The robot stands on a round steel drum, 730 mm outside, with a 5 mm wall. It is 157 mm high between the floor plate and the bearing plate. At the back the drum is open over 40 degrees: its outer edges stand 125 mm to each side of the middle, 343 mm behind the axis. The floor plate has a round opening about the same axis, 710 mm wide, which a 1.5 mm tray closes flush with its top.

Please design the part that closes this gap but lets a hand with a 10 mm hexagon key through to the socket screws of the bearing's inner ring. A flat panel, 240 x 136 x 3 mm, will shut the opening. Its six M5 screws sit at 0 and ±110 mm across and ±59 mm up, from the middle of the gap.

The part carries its share of the drum's load, up to 3 kN vertically and 800 N sideways. The hall is dry. We need 60 a year.

The part has to be a piece of the drum's wall and a flat face for a panel at once. A flat plate does both, so I laser-cut it from 6 mm S235 and weld it to the drum and to both plates. The middle of its lower edge stands over the thin tray, so on the floor plate I weld only the last 60 mm at each end.

It is 260 mm wide, 5 mm past the drum's edge on each side, which gives the fillet weld a ledge. Its height of 157 mm fills the space between the plates. The panel ends 10.5 mm short of each plate, clear of the weld beads.

The opening is 200 x 100 mm with 20 mm corners, enough for a hand. It leaves two posts, 30 mm wide. In compression they see 3,000 / (2 x 30 x 6) = 8 N/mm². The side force bends each with 400 N x 50 mm, about 22 N/mm². Both are low for S235.

The six M5 holes are tapped after welding, so heat can't pull them out of line. The 6 mm plate gives more than seven turns of thread.

The part in build123d (millimetres):

```python
"""Hatch frame."""

from build123d import *

def grid(xs, ys):
    return [(x, y) for x in xs for y in ys]


def both(size):
    return (-size, size)


DRUM_H = 157
HATCH_FRAME_W, HATCH_FRAME_T, HATCH_OPENING = 260, 6, (200, 100)  # a hand reaches the inner ring's screws as they turn past
PANEL_SCREWS = grid((-110, 0, 110), both(59))

with BuildPart() as part:
    with BuildSketch():
        Rectangle(HATCH_FRAME_W, DRUM_H)
        RectangleRounded(*HATCH_OPENING, 20, mode=Mode.SUBTRACT)
    extrude(amount=HATCH_FRAME_T)
    with Locations(*PANEL_SCREWS):
        Hole(5 / 2)

result = part.part
```
